This piece closes the lower end of a telescopic leg's inner tube and carries the fixed slope of its lock. Datum: that tube's end, on the leg's axis.

- **Inner tube:** 20 mm outside, M18 x 1 inside from 4.5 to 28 mm deep. A 0.8 mm stop sleeve on it must stand on this piece.
- **Outer tube:** slides over it, 22.0 mm bore.
- **Cam:** 44 mm long, centred 39 mm down. Its slope, at 17°, passes 4.4 mm behind the axis there and runs forward going up. A hook at its top, 2.5 mm high, has its underside 19.7 mm up the slope from the cam's middle. It needs 3.5 mm of free travel down the slope, then a stop.
- **Counter ramp:** its flat back, 6 mm behind the axis, spans 49 to 76 mm down. It slides 6 mm further and mustn't turn.
- **Rod:** 5 mm, with an 8 mm hexagon nut 29 to 34 mm down. Both slide 6 mm further.

A 150 N push on the leg puts up to 510 N on the slope, which must slide easily. Damp; 4,500 a year.

The slope must stay slippery under 510 N, so I use 6061-T6, hard anodised and sealed with PTFE. It is turned from bar, and the slope and flats are milled.

A threaded plug, 22 mm long with a relief at its shoulder, screws into the tube. The body is 21.7 mm across, which leaves 0.3 mm of play in the outer tube and a 0.85 mm ledge for the sleeve.

The first 12 mm stay round, to guide the leg. From there the slope falls at 17° to a flat 6 mm behind the axis. This tail runs on to 76 mm, where it guides the counter ramp and keeps it from turning.

At the head of the slope is a notch, 12 mm long and 2.8 mm deep. It clears the 2.5 mm hook, and its lower wall is the stop.

A 6 mm hole passes the rod. Below the round part it opens to 10 mm, because the nut measures 9.2 mm over its corners.

The model, in CadQuery:

```python
"""Ramp, drawn upside down: z = 0 is the inner tube's end, +z runs down the leg and +x is forward."""

from math import radians, tan
import cadquery as cq

end_chamfer = 0.7
plug_d = 18
relief_d, relief_w = 16.6, 2.5
rod_hole = 6
outer_d = 25
tube_wall = 1.5
slide_play = 0.3
outer_bore = outer_d - 2 * tube_wall
ramp_angle, wedge_gap, wedge_r, tail_x = 17, 5, 1, -6
ramp_plug, ramp_land, ramp_bore, ramp_bore_depth = 22, 12, 10, 64
counter_base = 10
cam_len = 44
cam_ridge = -5
cam_throw = 0.6
notch_w = 12
notch_depth = 2.8
ramp_d = outer_bore - slide_play
wedge_len = cam_len / 2 + wedge_gap
wedge_root = cam_ridge + cam_throw + wedge_len * tan(radians(ramp_angle))
slope_len = (wedge_root - tail_x) / tan(radians(ramp_angle))
ramp_len = ramp_land + 2 * wedge_len + counter_base


def lean(length, angle=0.5):
    """How far a face at that angle falls back."""
    return length * tan(radians(angle))


def scarf(root):
    """What is cut from a round along +z to leave a slope that starts at z = root, and a flat tail."""
    top, end = (wedge_root, root), root + ramp_len
    return (
        cq.Workplane("XZ")
        .polyline([top, (wedge_root + ramp_d, root + lean(ramp_d, ramp_angle)), (ramp_d, end), (tail_x, end), (tail_x, root + slope_len)])
        .close()
        .extrude(ramp_d, both=True)
        .edges("|Y")
        .edges(cq.selectors.NearestToPointSelector((wedge_root, 0, root)))
        .fillet(wedge_r)
    )


r = plug_d / 2
ramp = (
    cq.Workplane("XZ")
    .polyline([(0, -ramp_plug), (r, -ramp_plug), (r, -relief_w), (relief_d / 2, -relief_w), (relief_d / 2, 0),
               (ramp_d / 2, 0), (ramp_d / 2, ramp_len), (0, ramp_len)])
    .close()
    .revolve(360, (0, 0, 0), (0, 1, 0))
    .faces("<Z or >Z")
    .edges()
    .chamfer(end_chamfer)
    .faces(">Z")
    .workplane(origin=(0, 0, ramp_len))
    .cboreHole(rod_hole, ramp_bore, ramp_bore_depth)
    .cut(scarf(ramp_land))
)
notch = (
    cq.Workplane("XZ", origin=(wedge_root, 0, ramp_land))
    .transformed(rotate=(0, 0, ramp_angle))
    .rect(2 * notch_depth, notch_w, centered=(True, False))
    .extrude(ramp_d, both=True)
)

result = ramp.cut(notch)
```
